A robot's battery pack stands between two bulkheads and must stay there when the robot drops off a kerb. It is lifted out by hand to be changed.

Datum: the bulkheads' top edges at z = 0, hull centre line at y = 0.

- Pack: 3.2 kg, x = −26.5 to 87.5, y = ±75, top at z = 0; its edges along x are rounded to a 4 mm radius
- Bulkheads: 6 mm thick at x = −30 and 91, each with M3 threads at y = ±18
- Keep clear on top of the pack: sockets at x = −21.5 to −1.5, y = −70 to −29; lifting loops at x = −21.5 to −1.5, y = 30 to 70, and at x = 62.5 to 82.5, y = −70 to −30
- Jolts of 10 g upward and sideways
- 20 a year

Ten g on 3.2 kg is 314 N. Upward, the stiff pack pushes close to the bulkheads, 3.5 mm from the screws, so each of the four M3 screws takes about 79 N and the sheet hardly bends.

Sideways the pack needs a stop, so I make a cross. One bar, 50 wide, runs from bulkhead to bulkhead. A second, also 50 wide, crosses the pack and folds down 20 mm over each flank with 0.3 mm of play. If the pack presses halfway down a lip, 314 × 10 / 33.3 gives 94 MPa, which 2 mm 5052-H32 bears.

The gaps on the pack's top place both bars. The cross bar lies at x = 6 to 56, at least 6.5 mm from sockets and loops; the long bar keeps to y = ±25, 4 mm from the socket. It is one laser-cut blank with two bends of 2 mm inside radius, and four screws free it.

The model, in CadQuery:

```python
"""Battery strap."""

import cadquery as cq

BULKHEADS = (-200, -30, 91)
STRAP_SCREWS = 18
BATTERY = (114, 150, 119)
CLEAR = {2: 2.4, 2.5: 2.9, 3: 3.4, 4: 4.5, 5: 5.5, 6: 6.6}
ACROSS_X = "YZ"                                       # sketches in (y, z), extruded along x

STRAP_HOLES = [(x, s * STRAP_SCREWS) for x in BULKHEADS[1:] for s in (1, -1)]
STRAP_T, STRAP_BAND, STRAP_DROP = 2, (6, 56), 20


def make_battery_strap():
    half = BATTERY[1] / 2 + 0.3
    band = (
        cq.Workplane(ACROSS_X, origin=(STRAP_BAND[0], 0, 0))
        .polyline([
            (-half, -STRAP_DROP), (-half, 0), (half, 0), (half, -STRAP_DROP),
            (half + STRAP_T, -STRAP_DROP), (half + STRAP_T, STRAP_T),
            (-half - STRAP_T, STRAP_T), (-half - STRAP_T, -STRAP_DROP),
        ])
        .close()
        .extrude(STRAP_BAND[1] - STRAP_BAND[0])
        .edges("|X and >>Z[-2]").fillet(STRAP_T)
        .edges("|X and >Z").fillet(2 * STRAP_T)
    )

    x0, x1 = BULKHEADS[1] - 6, BULKHEADS[2] + 5
    plate = (
        cq.Workplane("XY")
        .center((x0 + x1) / 2, 0)
        .rect(x1 - x0, 50)
        .extrude(STRAP_T)
        .edges("|Z").fillet(3)
    )
    screws = (
        cq.Workplane("XY")
        .pushPoints(STRAP_HOLES)
        .circle(CLEAR[3] / 2)
        .extrude(STRAP_T)
    )
    return band.union(plate).cut(screws)


result = make_battery_strap()
```
